Clear panes enclose the glass syringes of a dispenser, and this one closes the lower part of a side. From its lower front corner, a front pane covers its front edge, a 5 mm thick upper side pane stands on it at height 33, and the enclosure ends 86 mm back. Two sliding posts stand in the pane's plane, 13 and 73 mm back from the front edge; their washers are 7 mm across, and their screw heads rise from below the pane to a height of 24.9. The posts must never touch it, and users must see the barrels. The only load is a hand leaning on the guard. Both sides use the same pane, so 300 are needed yearly.

The pane has to be clear and join edge to edge with its neighbours, so it is 5 mm acrylic, the thickness of the pane above, laser-cut to 86 x 33 mm. Two-part acrylic cement suits the cut edges; a solvent could craze them.

The posts decide the rest. Two notches, open at the bottom, rise to 25.5 mm, which leaves 0.6 mm over the screw heads at the top of their travel. A band 7.5 mm high remains above, bonded along its whole length to the upper pane.

The front notch is 15 wide and clears the washer by at least 3.5 mm. It leaves a leg 6 mm wide, which is backed by the front pane. The rear notch runs out through the rear edge. With the same 15 mm notch, a leg there would be only 5 mm wide with nothing behind it, and would snap easily.

The notch corners are rounded to 2 mm, since acrylic cracks from sharp ones.

The part in CadQuery (millimetres):

```python
"""Lower guard side, drawn flat in the dispenser's coordinates: x runs to the rear, y up, and the lower front corner is at (-92, 214)."""

import cadquery as cq

HEAD_REAR = -6
HEAD_FRONT = -92
SEAT_Z = 201
GUIDE_POST_Y = (-79, -19)
GUARD_T = 5
GUARD_Z = (214, 247)
GUARD_NOTCH_Z = 239.5


def block(x0, x1, y0, y1):
    return cq.Workplane("XY", origin=(x0, y0, 0)).box(x1 - x0, y1 - y0, GUARD_T, centered=False)


part = block(HEAD_FRONT, HEAD_REAR, *GUARD_Z)
for y0, y1 in ((GUIDE_POST_Y[0] - 7, GUIDE_POST_Y[0] + 8), (GUIDE_POST_Y[1] - 7, 0)):  # the guide posts rise here
    part = part.cut(block(y0, y1, SEAT_Z, GUARD_NOTCH_Z).edges("|Z").fillet(2))

result = part
```
